This plate carries the 0.8 kg gear motor that charges a circuit breaker's spring, and steadies the end of the cam shaft it drives; we build 3,000 a year. From the cam shaft's axis, as (rearward, up) in mm, the shaft's end is 11.94 mm across, the motor's 10 mm shaft is at (0, 56.25) with M4 screws 21 mm to each side, 3 mm below and 19 mm above it, and three posts for M5 screws stand at (56, −30), (58, 30) and (18, 98). Switches take M3 screws at (−17.4, −18), (4.8, −28.3), (60, 167.4) and (49.7, 145.2), a hub of 15 mm radius turns in the plate's plane at (74, 150), wires run upright about 43 mm behind the datum, and the gear teeth push with 378 N (4 N·m / 11.25 mm / cos 20°, their pressure angle).

Motor and cam shaft push each other apart at the gear teeth, so one plate holds both and takes that force within itself. All its neighbours meet it in one plane. It is therefore flat 3 mm galvanised sheet, laser-cut, with no bends.

- **Cam shaft's hole.** Reamed to 12 mm, it is the bearing itself. Even the full 378 N gives only 378 / (12 × 3) = 10.5 MPa.
- **Motor's holes.** The shaft passes a 12 mm hole with 1 mm all round. The screw holes are 4.5 mm for M4, which lets the fitter shift the motor slightly to set the gears' mesh.
- **Switch holes.** They are tapped M3 in the sheet, which gives six turns of thread and saves nuts.
- **Notch in the rear edge.** It is an arc of 17.5 mm radius and clears the turning hub by 2.5 mm.
- **Five small slots.** Cable ties pass through them and hold the wires against the plate at three heights.

CAD program (build123d, mm):

```python
"""Motor plate. y runs rearward and z up; the cam shaft's axis is at y = 54, z = 130, not at the origin. The sheet lies from x = 81 to 84."""

from math import cos, radians, sin
from build123d import *

ADD = Mode.ADD
CUT = Mode.SUBTRACT
BOTH = (-1, 1)


def polar(centre, radius, angle):
    return centre[0] + radius * cos(radians(angle)), centre[1] + radius * sin(radians(angle))


CLEAR = {3: 3.4, 4: 4.5, 5: 5.5, 6: 6.6, 8: 9, 10: 11, 2.9: 3.2, 3.5: 4, 4.2: 4.6, 4.8: 5.3}
MICROSWITCH_HX = 22.2
MICROSWITCH_HY = 10.3
MICROSWITCH_PLUNGER, MICROSWITCH_FREE = 6.3, 10.75  # the plunger's tip, from the body's middle
CAM_AXIS = (54, 130)
POLE_AXIS = (128, 280)
POLE_SHAFT_D = 20
GEAR_MODULE = 1.25
WHEEL_TEETH = 72
PINION_TEETH = 18
MOTOR_AXIS = polar(CAM_AXIS, GEAR_MODULE * (WHEEL_TEETH + PINION_TEETH) / 2, 90)
MOTOR_PLATE_X, MOTOR_PLATE_T = 81, 3
MOTOR_POSTS = ((110, 100), (112, 160), (72, 228))
MOTOR_SCREWS = [(y, z) for y in (-21, 21) for z in (-3, 19)]  # from the motor's shaft
SWITCH_HOLES = [(s * MICROSWITCH_HX / 2 - MICROSWITCH_PLUNGER, -s * MICROSWITCH_HY / 2 - MICROSWITCH_FREE) for s in BOTH]  # from the plunger's tip
SWITCH_PRESS = 1.6
LIMIT_CAM_R = 14
LIMIT_AT = polar(CAM_AXIS, LIMIT_CAM_R - SWITCH_PRESS, -90)
AUXILIARY_AT = polar(POLE_AXIS, POLE_SHAFT_D / 2 - SWITCH_PRESS, 180)
LIMIT_SCREWS = [(LIMIT_AT[0] + y, LIMIT_AT[1] + z) for y, z in SWITCH_HOLES]
AUXILIARY_SCREWS = [(AUXILIARY_AT[0] + z, AUXILIARY_AT[1] - y) for y, z in SWITCH_HOLES]
TIE_SLOT, TIE_BRIDGE = (5, 2.5), 5  # a cable tie goes round a bridge of sheet
MOTOR_TIES = ((96.5, 290), (97, 205), (97, 135))


def side(x):
    return Plane.YZ.offset(x)


def around(centre, width, height):
    return centre[0] - width / 2, centre[0] + width / 2, centre[1] - height / 2, centre[1] + height / 2


def discs(d, *centres, mode=ADD):
    with Locations(*centres):
        Circle(d / 2, mode=mode)


def field(u0, u1, v0, v1, r=0, mode=ADD):
    """A rectangle by its edges; with r it is rounded, up to a slot or a disc."""
    width, height = abs(u1 - u0), abs(v1 - v0)
    with Locations(((u0 + u1) / 2, (v0 + v1) / 2)):
        if r <= 0:
            Rectangle(width, height, mode=mode)
        elif 2 * r < min(width, height) - 0.01:
            RectangleRounded(width, height, r, mode=mode)
        elif abs(width - height) < 0.01:
            Circle(width / 2, mode=mode)
        else:
            SlotOverall(max(width, height), min(width, height), rotation=90 * (height > width), mode=mode)


def outline(*corners, r=0, mode=ADD):
    """A polygon with its corners rounded by r, or by their own third number."""
    points = [c[:2] for c in corners]
    if sum(a[0] * b[1] - a[1] * b[0] for a, b in zip(points, points[1:] + points[:1])) < 0:
        points.reverse()
    shape = Face(Wire.make_polygon(points))
    for corner in corners:
        if radius := corner[2] if len(corner) > 2 else r:
            shape = shape.fillet_2d(radius, [shape.vertices().sort_by_distance((*corner[:2], 0))[0]])
    add(shape, mode=mode)


def tie_slots(centre, upright, *hands):
    """Slots beside the bridge at centre, for a bundle that runs upright or level."""
    for hand in hands:
        field(*around(polar(centre, hand * (TIE_BRIDGE + TIE_SLOT[1]) / 2, 0 if upright else 90), *TIE_SLOT[::-1 if upright else 1]), r=1, mode=CUT)


with BuildPart() as plate:
    with BuildSketch(side(MOTOR_PLATE_X)):
        outline((26, 92), (118.5, 92), (118.5, 304), (94, 304), (94, 258), (65, 238), (65, 213), (26, 213), r=4)
        discs(35, POLE_AXIS, mode=CUT)
        for tie, hands in zip(MOTOR_TIES, ([1], BOTH, BOTH)):
            tie_slots(tie, True, *hands)
        discs(12, CAM_AXIS, MOTOR_AXIS, mode=CUT)
        discs(CLEAR[5], *MOTOR_POSTS, mode=CUT)
        discs(CLEAR[4], *[(MOTOR_AXIS[0] + y, MOTOR_AXIS[1] + z) for y, z in MOTOR_SCREWS], mode=CUT)
        discs(3, *LIMIT_SCREWS, *AUXILIARY_SCREWS, mode=CUT)
    extrude(amount=MOTOR_PLATE_T)

result = plate.part
```
